- One of two side plates of a model excavator's stick, the arm between boom and bucket.
- Datum: the boom pivot; x to the rear, y up, with the stick hanging.
- M4 pivots at (0, 0), stick cylinder (−16, 27.5), bucket cylinder (−32.5, −20), rocker (−13.5, −154) and bucket (−13.5, −169).
- Between the plates turn rod heads and bucket ears 9 mm wide. The boom's cheeks outside are 16 mm apart.
- The plates are tied together by cross-webs 3 mm thick, whose places are open.
- Load: 40 N from the stick cylinder, with a lever of up to 32 mm. The bucket's lip is 61 mm beyond its pivot.
- The pair must be light, since it works at full reach.
- 1,000 a year.

There is 3.5 mm a side between the 9 mm heads and the boom, so a 3 mm sheet leaves 0.25 mm of play on each face. MDF cut by laser gives all five 4.2 mm pivot holes in one setting.

The outline wraps each outer pivot in a 5 mm radius, widens round the upper three and tapers toward the bucket. The highest bending below the pivots comes near y = −31, where the plate is 19 mm wide. A blocked lip carries 40 x 32 / 230 = 5.6 N. Some 200 mm up, that gives 0.56 N m in each plate, about 5 MPa with the web slots taken off.

Two rows of three slots, 10.15 mm long, take the webs near the front and rear edges, so the pair forms a box. An 8.5 mm wide window lies between the upper pivots.

The model, in FreeCAD:

```python
"""Stick cheek."""

import FreeCAD as App
import Part
from FreeCAD import Vector
from math import asin, atan2, cos, degrees, hypot, radians, sin, tan

T = 3                       # MDF sheet, to be set to each batch's thickness; glued slots are as wide
GLUE_GAP = 0.15             # a glued slot is so much longer than its tab, for the cyanoacrylate
TAB = 10
M4_HOLE = 4.2
EYE_R = 5                   # round an M4 pivot
TAIL_PIN, CURL_PIN = (-16, 27.5), (-32.5, -20)
ROCKER_PIN, BUCKET_PIN = (-13.5, -154), (-13.5, -169)
STICK_NOSE, STICK_NECK, STICK_THROAT = (-34.5, 7, 70), (-24.5, -31, 6), (-5, -11, 22)
STICK_HEEL = (-5, 12, 30)
STICK_WINDOW = ((-18.5, 12.5), (-25.5, -6.5), 8.5)
STICK_WEBS = [((-21.2, -29.5), (-16.8, -134)), ((-8.7, -29.5), (-11.5, -134))]     # first and last tab
STICK_WEB_TABS = 52.3


class Eye(tuple):
    """A round end (x, y, r)."""


def turned(point, angle, origin=(0, 0)):
    """The point, turned anticlockwise and then moved to origin."""
    c, s = cos(radians(angle)), sin(radians(angle))
    return origin[0] + point[0] * c - point[1] * s, origin[1] + point[0] * s + point[1] * c


def heading(a, b):
    return degrees(atan2(b[1] - a[1], b[0] - a[0]))


def distance(a, b):
    return hypot(b[0] - a[0], b[1] - a[1])


def middle(a, b):
    return (a[0] + b[0]) / 2, (a[1] + b[1]) / 2


def tangent(a, b):
    """The straight edge from one corner or eye to the next, going anticlockwise."""
    ra, rb = (n[2] if isinstance(n, Eye) else 0 for n in (a, b))
    angle = heading(a, b) - degrees(asin((rb - ra) / distance(a, b)))
    return turned((0, -ra), angle, a), turned((0, -rb), angle, b)


def outline(*nodes):
    """A face, anticlockwise round rounded corners (x, y, radius) and eyes."""
    edges = [tangent(a, b) for a, b in zip(nodes, nodes[1:] + nodes[:1])]
    arcs = []
    for node, before, after in zip(nodes, edges[-1:] + edges, edges):
        r = node[2]
        if isinstance(node, Eye):
            start, end = before[1], after[0]
            first = heading(node, start)
            sweep = (heading(node, end) - first) % 360
            mid = turned((r, 0), first + sweep / 2, node)
        else:
            half = radians(heading(*after) - heading(*before)) / 2
            reach = r * abs(tan(half))
            start = turned((-reach, 0), heading(*before), node)
            end = turned((reach, 0), heading(*after), node)
            mid = turned((r / abs(cos(half)) - r, 0), heading(node, middle(start, end)), node)
        arcs.append([Vector(*p, 0) for p in (start, mid, end)])
    wire = []
    for arc, following in zip(arcs, arcs[1:] + arcs[:1]):
        wire.append(Part.Arc(*arc).toShape())
        wire.append(Part.LineSegment(arc[2], following[0]).toShape())
    return Part.Face(Part.Wire(wire))


def slots(points, length=TAB, angle=0, width=T):
    cutters = []
    for x, y in points:
        box = Part.makeBox(length, width, T, Vector(-length / 2, -width / 2, 0))
        box.rotate(Vector(0, 0, 0), Vector(0, 0, 1), angle)
        box.translate(Vector(x, y, 0))
        cutters.append(box)
    return cutters


def mortises(points, length=TAB, angle=0, width=T):
    """For glued tabs of that length."""
    return slots(points, length + GLUE_GAP, angle, width)


def holes(points, d):
    return [Part.makeCylinder(d / 2, T, Vector(x, y, 0)) for x, y in points]


a, b, width = STICK_WINDOW
part = outline(Eye((*BUCKET_PIN, EYE_R)), STICK_THROAT, Eye((0, 0, EYE_R)), STICK_HEEL, Eye((*TAIL_PIN, EYE_R)),
               STICK_NOSE, Eye((*CURL_PIN, EYE_R)), STICK_NECK).extrude(Vector(0, 0, T))
cutters = holes([(0, 0), TAIL_PIN, CURL_PIN, ROCKER_PIN, BUCKET_PIN], M4_HOLE)
cutters.append(outline(Eye((*a, width / 2)), Eye((*b, width / 2))).extrude(Vector(0, 0, T)))
for top, low in STICK_WEBS:
    angle = heading(top, low)
    cutters += mortises([turned((k * STICK_WEB_TABS, 0), angle, middle(top, low)) for k in (-1, 0, 1)], angle=angle)

result = part.cut(cutters)
Part.show(result)
```
